Two belt drives in a robot's turret each have a motor built from loose parts. This part holds them and bolts the motor to the turret's side plate. 80 a year.

Datum: the motor's front face, z to the rear.
- Front bearing: 32 mm outside, 9 wide, from z = 1.5. The shaft leaves through the front.
- Stator: 85 mm outside, bonded in, from z = 17 to 40. Its windings, 80 mm across, reach up to 5.5 mm further at both ends. The air gap to the rotor is 0.5 mm.
- Rear cover: seats at z = 58 and centres in an 85 mm bore, with four M4 screws on a 94 mm circle, at 45° to the axes.
- Side plate: its outer face at z = 44, a 104 mm bore, six M5 threads on a 114 mm circle. The screws come from the front.
- Belt: pulls sideways with up to 250 N, 13 mm in front of the front face.
- The stator's heat must get out.

The air gap is only 0.5 mm, so bearing seat and stator bore must share one axis. Both open to the rear and are bored in one chucking. I turn the part from 6061, which also leads the stator's heat to the side plate.

The side plate's face lies 44 mm behind the front. Rather than a thin flange with a separate spacer, the body keeps an outside diameter of 126 mm over that length, and six 5.5 mm holes run right through it for long M5 screws. Behind it a 14 mm length, just under 104 mm, centres in the plate.

The front wall is 10.5 mm thick: the bearing's 9 and a lip of 1.5. The belt's 250 N act only 19 mm from the bearing's middle. The stator stops against a shoulder at z = 17, where the bore steps down to 82 mm and still clears the windings.

At the rear the wall is about 9.5 mm thick, and the four M4 threads, 10 deep, lie in its middle.

The model, in CadQuery:

```python
"""Big motor housing."""

import cadquery as cq

LEAD_IN = 0.5
WIDE_SLIP = 0.1  # play of a wide pilot that centres no gear

flange_d, flange_t = 126, 44
body_d, length = 104 - WIDE_SLIP, 58
stator_d, stack_at = 85, 17
turns_d = stator_d - 3
outside, width = 32, 9  # bearing 6002
grip = outside - 0.02  # the N7 bore that grips a bearing's outer ring
lip = 1.5

bolt_circle, bolts, bolt_clear = 114, 6, 5.5  # ISO 273, medium
screw_circle, screws = 94, 4
m, pitch, depth = 4, 0.7, 10
core, bottom = m - pitch, depth + 2 * pitch

# Half the section of the housing about z
housing = (
    cq.Workplane("XZ")
    .polyline([
        (outside / 2 - 2, 0),
        (flange_d / 2 - LEAD_IN, 0),
        (flange_d / 2, LEAD_IN),
        (flange_d / 2, flange_t - LEAD_IN),
        (flange_d / 2 - LEAD_IN, flange_t),
        (body_d / 2, flange_t),
        (body_d / 2, length - LEAD_IN),
        (body_d / 2 - LEAD_IN, length),
        (stator_d / 2 + LEAD_IN, length),
        (stator_d / 2, length - LEAD_IN),
        (stator_d / 2, stack_at),
        (turns_d / 2, stack_at),
        (turns_d / 2, lip + width),
        (grip / 2 + LEAD_IN, lip + width),
        (grip / 2, lip + width - LEAD_IN),
        (grip / 2, lip),
        (outside / 2 - 2, lip),
    ])
    .close()
    .revolve(360, (0, 0, 0), (0, 1, 0))
)

# Motor bolts
housing = housing.cut(
    cq.Workplane("XY")
    .polarArray(bolt_circle / 2, 0, 360, bolts)
    .circle(bolt_clear / 2)
    .extrude(flange_t)
)

# A blind thread, with its core hole deeper by two pitches
thread = (
    cq.Workplane("XZ")
    .polyline([
        (0, 0),
        (m / 2, 0),
        (m / 2, -depth),
        (core / 2, -depth),
        (core / 2, -bottom),
        (0, -bottom - 0.3 * core),
    ])
    .close()
    .revolve(360, (0, 0, 0), (0, 1, 0))
    .val()
)
housing = housing.cut(
    cq.Workplane("XY", origin=(0, 0, length))
    .polarArray(screw_circle / 2, 45, 360, screws)
    .eachpoint(lambda loc: thread.moved(loc), True)
)

result = housing
```
